Warm air leaves the robot's chillers through round ducts that end just behind the side doors. Each duct needs a collar that carries a sponge seal, so that the shut door closes the joint round its vent.

All sizes are from the duct's axis. The duct is 249.9 mm outside, of thin galvanised steel. The door leans 3° from square to the duct, and the collar must lie parallel to it. On the door's inner side, the vent's fixing screws stick out at up to 136 mm to left and right and 138 mm below, and the seal has to land outside them. The seal is a strip 20 mm wide and 25 mm thick, squeezed to 17.5. The next duct is 373 mm above. Air is warm and sometimes damp. Volume: 160 a year.

The seal sets the outline. Its inner edge must clear the screws at 138 mm, so I put it at 140 and make the plate 320 mm square. The 20 mm strip then runs flush with the rim, and 53 mm remain to the plate above.

The hole has to let a round duct through at 3°. Tilted, the duct needs 249.9 / cos 3° plus a little for the plate's thickness, 250.3 mm in all. A round hole of 250.5 mm passes it without an oval cut and leaves a gap small enough to weld.

The sponge presses only lightly, so 1.5 mm sheet is stiff enough. Galvanised DX51D matches the duct, welds to it and resists damp without paint, except at the seam, where the weld burns the zinc off. The seam is brushed clean and gets zinc-rich paint before the seal goes on, and the zinc fumes are drawn off during welding. The plate is laser-cut flat, with 3 mm corner radii, and needs no bending: the lean comes from how it is set on the duct.

The part in build123d (millimetres):

```python
"""Duct plate."""

from build123d import *

Z = Vector(0, 0, 1)
SKIN = 1.5
FAN_D = 250
DUCT_PLATE = 320
ON_BASE = (Align.CENTER, Align.CENTER, Align.MIN)


def both(half, about=0):
    return about - half, about + half


def boss(points, way, d, length, mode=Mode.ADD):
    with Locations(*[Plane(p, z_dir=way) for p in points]):
        Cylinder(d / 2, length, align=ON_BASE, mode=mode)


def drill(points, way, d, depth):
    boss(points, way, d, depth, Mode.SUBTRACT)


def block(xs, ys, zs, corner=0, mode=Mode.ADD):
    """A block between limits, its upright edges rounded."""
    with BuildSketch(Plane.XY.offset(min(zs))) as plan:
        with Locations((sum(xs) / 2, sum(ys) / 2)):
            size = abs(xs[1] - xs[0]), abs(ys[1] - ys[0])
            RectangleRounded(*size, corner) if corner else Rectangle(*size)
    extrude(plan.sketch, max(zs) - min(zs), mode=mode)


with BuildPart() as piece:
    block(both(DUCT_PLATE / 2), both(DUCT_PLATE / 2), (0, SKIN), 3)
    drill([(0, 0, 0)], Z, FAN_D + 0.5, SKIN)

result = piece.part
```
